The lock cable of a prosthetic elbow is a 0.8 mm braided cord. Inside the joint it loops round a stud, in a groove 2.8 mm across at the root, and comes back alongside itself. We need the small piece that closes this eye for good. It is fitted once, with a hand tool, and the cord must not be cut or slip at 25 N.

Room is short. At full pull only 12 mm remain between the stud's centre and the place where the cord bends into its guide, and nothing but cord may enter the guide. The cord's centre runs 1.6 mm from the face of the lever that carries the stud, so a piece round the cord may be only 3.2 mm across there. Sweat reaches it. 1,500 are needed yearly.

A knot would be bulky and would weaken the cord, so I crimp a sleeve over both runs. Two cords of 0.8 mm lie side by side in a 1.6 mm bore. The outside is 2.8 mm, which leaves a 0.6 mm wall to squeeze. The lever is then only 0.2 mm away, so the eye is swung clear of it and the sleeve squeezed square to the lever's face: it widens along the lever, not toward it.

The sleeve is turned and drilled from soft C260 brass, which takes the crimp without splitting, and is nickel-plated against sweat. It is 4 mm long. Set with its near end 4 mm from the stud's centre, it ends at 8 mm, so about 4 mm of bare cord remain before the guide at full pull. Whether the crimp holds 25 N on this braid is to be tested.

Both mouths of the bore are rounded to 0.3 mm. Each run bends about 20 degrees over the near one on its way round the stud, and a square edge there can cut the cord. With both rounded, the sleeve goes on either way round, and 3.4 mm of full bore remain to grip.

The part in CadQuery (millimetres):

```python
"""Cable nipple."""

import cadquery as cq

CORD_D, NIPPLE_D, NIPPLE_L = 0.8, 2.8, 4
MOUTH_R = 0.3  # the cord bends over the bore's mouth, and a square edge can cut it

NIPPLE_BORE = 2 * CORD_D

result = (
    cq.Workplane("XY")
    .circle(NIPPLE_D / 2)
    .circle(NIPPLE_BORE / 2)
    .extrude(NIPPLE_L)
    .edges("%CIRCLE")
    .edges(cq.selectors.RadiusNthSelector(0))
    .fillet(MOUTH_R)  # the bore's two mouths
)
```
